A belt table gathers empty cans ahead of a stacking machine. This part is the long side member opposite the table's drive.

Datum: the tail shaft's axis, with heights from the floor.
- The head shaft lies 4,320 mm further on. Both axes are 970 mm high. Their flange bearings sit on the inner face, with M8 bolts 47.5 mm to each side of the axis. The shafts stop short of the face.
- The belt reaches 90 mm beyond each axis, and the side must cover it.
- Legs stand under the part at 460 and 3,980 mm, with their tops at 870 mm.
- Deck plates fix inside and can-guide holders outside, both 1,010 mm high. The holders' places change with the cans.
- The belt's surface is at 1,060 mm. Another machine stands 149 mm outside the part's inner face.
- The load is about 1.7 kN, spread evenly.
- 20 a year.

Most of what is fixed here sits along two heights, and some of it must move. A slotted aluminium profile takes slot nuts anywhere along its length, so the side needs no drilled holes. It is bought as 80 x 160 mm 6063 extrusion and sawn to length.

The length is the 4,320 mm between shafts plus 90 mm at each end, or 4,500 mm. It ends where the belt does.

The 160 mm height runs from the legs' tops to 1,030 mm, 30 mm below the belt's surface. Slots every 40 mm then fall at 970 mm for the bearings and 1,010 mm for decks and guides.

The legs stand 3,520 mm apart. With a second moment of area of about 870 cm⁴, 1.7 kN spread along the side bends it about 1.1 mm, which a belt on its decks tolerates.

CAD program (build123d, mm):

```python
"""Table side, drawn along z from its tail end, 90 mm before the tail shaft's axis.
y points up; the origin is the middle of the section, 950 mm above the floor."""

from build123d import *

SIDES = (1, -1)
CUT = Mode.SUBTRACT


def grid(x, y, about=(0, 0)):
    """The points at plus and minus x and y."""
    return sorted({(about[0] + i * x, about[1] + j * y) for i in SIDES for j in SIDES})


MODULE, SLOT_LIP = 40, 4  # slot 10 aluminium profiles
SLOT = [(5, 0), (5, SLOT_LIP), (10, SLOT_LIP), (10, 7), (5, 12.5)]
TABLE_SIDE = (80, 160)
TABLE_Y = (-430, 4070)  # the side's two ends, on a scale that has the tail shaft's axis at -340


def spots(place, points, z=0):
    return [place * Pos(x, y, z) for x, y in points]


def holes(place, points, d, depth):
    """Holes that go into the face at place."""
    with Locations(*spots(place, points, -depth / 2)):
        Cylinder(d / 2, depth, mode=CUT)


def profile_section(w, h):
    """Outline and voids of a T-slot extrusion."""
    def void(x, y, a, b):
        return [(x - a / 2, y - b / 2), (x + a / 2, y - b / 2), (x + a / 2, y + b / 2), (x - a / 2, y + b / 2)]

    def middles(size):
        return [MODULE * (k + 0.5) - size / 2 for k in range(size // MODULE)]

    outline, voids = [], [void(x, y, 4, 4) for x, y in grid(w / 2 - 5, h / 2 - 5)]
    for (c, s), along, out in (((1, 0), w, h), ((0, 1), h, w), ((-1, 0), w, h), ((0, -1), h, w)):
        side = [(1.5 - along / 2, 0)]
        for m in middles(along):
            side += [(m - u, v) for u, v in SLOT] + [(m + u, v) for u, v in SLOT[::-1]]
        cells = [void(m + MODULE / 2, 7.5, 15, 10) for m in middles(along)[:-1] if out > MODULE]
        turned = [[(c * u - s * (v - out / 2), s * u + c * (v - out / 2)) for u, v in shape] for shape in [side + [(along / 2 - 1.5, 0)], *cells]]
        outline, voids = outline + turned[0], voids + turned[1:]
    if min(w, h) == MODULE:
        voids += [void(x, y, 4.5, 4.5) for x in middles(w) for y in middles(h)]
        voids += [void(x + MODULE / 2, 0, 15, 34) for x in middles(w)[:-1]] + [void(0, y + MODULE / 2, 34, 15) for y in middles(h)[:-1]]
    elif w == h:
        voids += [void(0, 0, 9, 9)] + [[(i * x, j * y) for x, y in ((2, 12), (8, 12), (12, 8), (12, 2), (25, 2), (25, 25), (2, 25))] for i, j in grid(1, 1)]
    else:
        voids += [void(x, y, w - 31, h / 2 - 17) for x, y in grid(0, h / 4 - 7)]
    return outline, voids


def profile(section, length, *drilled):
    outline, voids = profile_section(*section)
    with BuildPart() as part:
        with BuildSketch():
            add(Face(Wire.make_polygon(outline), [Wire.make_polygon(v) for v in voids]))
        extrude(amount=length)
        for row in drilled:
            holes(*row)
    return part.part


result = profile(TABLE_SIDE, TABLE_Y[1] - TABLE_Y[0])
```
